Staff stop, start and release a delivery robot from its back. Design the cover there; it must draw straight off to the rear. Datum: robot axis at the floor, y rearward.

- Surface: round at z 334, radius 232.5; from z 617 up, 195 mm deep. Its level sections there are superellipses: half width 186 and exponent 5 from z 617.5 to 644.5, 200 and 6.5 at z 900. It runs straight from each section to the next.
- Side shells: edges at x ±147.4; tongues reach 7 mm behind the panel at z 410, 555, 661, 680 and 830.
- Collar below: top z 340. Cap above: seam at z 921 where y is 195, falling 0.14 mm per mm forward.
- Brackets with M4 nuts: faces at y 183, x ±112, z 368 and 828.
- Three buttons with 16 mm threads: x −50, 0 and 50, z 895. The middle one is the emergency stop, and gets struck hard.
- Frame plate: z 862 to 866, edge at y 191 between x ±84.

Indoors, wiped daily. 1,000 a year.

A tall curved cover with screw seats and ribs is a moulding: ABS, 3 mm thick. Everything on it points along y, the way it comes off the robot and also the way the mould opens, so no slides are needed.

It keeps 0.8 mm to the side shells, the collar and the cap. Four hollow bosses run in to the brackets at y 183. The M4 heads sit deep in 8.6 mm wells, on 3 mm floors, so the panel can be removed without touching its neighbours.

Ribs 7 mm high cross the back at z 440, 580, 705 and 800. They stiffen the broad wall and miss the shells' tongues, which keep the seams flush.

The buttons get 16.2 mm holes. They sit 67 mm above the upper screws, so a blow on the stop button bends the panel inward. Its inner face is at y 192 there; after 1 mm it meets the frame plate's edge, which takes the blow.

The model, in FreeCAD:

```python
"""Rear panel. It comes off straight to the rear, over the collar. With holes of 16.2 for the stop, power and release buttons."""

import math
import FreeCAD as App
import Part
from FreeCAD import Vector

WALL = 3  # of the large covers
SEAM = 0.8  # between fixed covers
RIB_H = 7
RIB_TIP = 1.2
RIB_TAPER = 2.5
COLLAR_TOP = 340
BAND_Z, BAND_H = 631, 27
FOOT = (334, 232.5, 232.5, 232.5, 2)
WAIST = (186, 175, 195, 5)  # half width, depth in front, depth behind, fullness (2 is round)
SHOULDER = (900, 200, 178, 195, 6.5)
BODY_ROWS = [FOOT, (BAND_Z - BAND_H / 2, *WAIST), (BAND_Z + BAND_H / 2, *WAIST), SHOULDER]
RING_POINTS = 56
SPLIT_X = 147  # seams of the side shells
REAR_RIB_Z = (440, 580, 705, 800)
CAP_FRONT_Y, CAP_EDGE_Z, CAP_EDGE_SLOPE = -178, 869, 0.14
RIDGE = (117, 110, 952)
CHASSIS_Z = 94
CHASSIS_T = 10
DECK_T = 4
PILLAR_L = 135
NECK_PILLAR_L = 87
UPRIGHT_L = 528
CHASSIS_TOP = CHASSIS_Z + CHASSIS_T
MID_Z = CHASSIS_TOP + PILLAR_L
MID_TOP = MID_Z + DECK_T
DECK_Z = MID_TOP + NECK_PILLAR_L
DECK_TOP = DECK_Z + DECK_T
HEAD_Z = DECK_TOP + UPRIGHT_L


def both(*points):
    """Each point on the left, then on the right."""
    return [Vector(side * x, y, z) for x, y, z in points for side in (-1, 1)]


BRACKET_HOLE = 34
REAR_SEAT_Y, REAR_SCREW_X = 183, 112
BUTTON_Z, BUTTON_X = 895, 50
BACK = Vector(0, 1, 0)
FAR = 300  # beyond any cover


def tan(degrees):
    return math.tan(math.radians(degrees))


def boss(at, way, d, length, draft=0.0):
    """A round boss that starts with diameter d, and widens by its draft."""
    if draft:
        return Part.makeCone(d / 2, d / 2 + length * tan(draft), length, at, way)
    return Part.makeCylinder(d / 2, length, at, way)


def row_point(row, k, inset):
    """Point k of a body section, counted from the middle of the back."""
    z, half, front, rear, n = row
    u, v = math.sin(2 * math.pi * k / RING_POINTS), math.cos(2 * math.pi * k / RING_POINTS)
    size, depth = (abs(u) ** n + abs(v) ** n) ** (-1 / n), rear if v > 0 else front
    normal = Vector(math.copysign(abs(u) ** (n - 1), u) / half, math.copysign(abs(v) ** (n - 1), v) / depth, 0)
    normal.normalize()
    return Vector(half * u * size, depth * v * size, z) - normal * inset


def skin_point(k, z, inset=0.0):
    """The skin runs straight from each section to the next."""
    low, high = next(((a, b) for a, b in zip(BODY_ROWS, BODY_ROWS[1:]) if z <= b[0]), BODY_ROWS[-2:])
    a, b = row_point(low, k, inset), row_point(high, k, inset)
    return a + (b - a) * ((z - a.z) / (b.z - a.z))


def ring(points):
    """A closed curve through a section's points, which starts on the left flank."""
    points = points[-RING_POINTS // 4:] + points[:-RING_POINTS // 4]
    tangent = (points[1] - points[-1]) * 0.5
    curve = Part.BSplineCurve()
    curve.interpolate(
        Points=[*points, points[0]],
        Parameters=[float(i) for i in range(RING_POINTS + 1)],
        InitialTangent=tangent,
        FinalTangent=tangent,
    )
    return Part.Wire([curve.toShape()])


def skin_loft(levels):
    """A body through levels (z, depth under the skin)."""
    return Part.makeLoft([ring([skin_point(k, z, inset) for k in range(RING_POINTS)]) for z, inset in levels], True, True)


def skin(inset=0.0, ribs=()):
    """The waisted body at a depth under its skin, with or without grooves for level ribs."""
    low, high = BAND_Z - BAND_H / 2, BAND_Z + BAND_H / 2
    levels = [(DECK_TOP - 6 - inset, inset), (low, inset), (high, inset), (RIDGE[2] + inset, inset)]
    for z in ribs:
        levels += rib_section(z)
    return skin_loft(sorted(levels))


def rib_section(z):
    """A level rib, as points (z, depth under the skin)."""
    tip, deep = RIB_TIP / 2, WALL + RIB_H
    root = tip + RIB_H * tan(RIB_TAPER)
    return [(z - root, WALL), (z - tip, deep), (z + tip, deep), (z + root, WALL)]


def cap_edge(y, lift=0.0):
    """Height of the sloping seam under the cap."""
    return CAP_EDGE_Z + lift + CAP_EDGE_SLOPE * (y - CAP_FRONT_Y)


REAR_SCREWS = both((REAR_SCREW_X, REAR_SEAT_Y, DECK_TOP + BRACKET_HOLE), (REAR_SCREW_X, REAR_SEAT_Y, HEAD_Z - BRACKET_HOLE))

inside = skin(WALL / 2)
bosses = [boss(at, BACK, 13, 30, 1).common(inside) for at in REAR_SCREWS]
panel = skin().cut(skin(WALL, REAR_RIB_Z)).multiFuse(bosses)

# Between the side shells, from the collar up to the cap
half = SPLIT_X - SEAM / 2
bottom = COLLAR_TOP + SEAM
outline = Part.makePolygon([
    Vector(-half, 0, bottom),
    Vector(-half, FAR, bottom),
    Vector(-half, FAR, cap_edge(FAR, -SEAM)),
    Vector(-half, 0, cap_edge(0, -SEAM)),
    Vector(-half, 0, bottom),
])
panel = panel.common(Part.Face(outline).extrude(Vector(2 * half, 0, 0))).removeSplitter()

for at in REAR_SCREWS:
    panel = panel.cut(boss(at + BACK * WALL, BACK, 8.6, 30, 1))
    panel = panel.cut(boss(at, BACK, 5, WALL))
for x in (-BUTTON_X, 0, BUTTON_X):
    panel = panel.cut(boss(Vector(x, REAR_SEAT_Y, BUTTON_Z), BACK, 16.2, 30))

result = panel
Part.show(result)
```
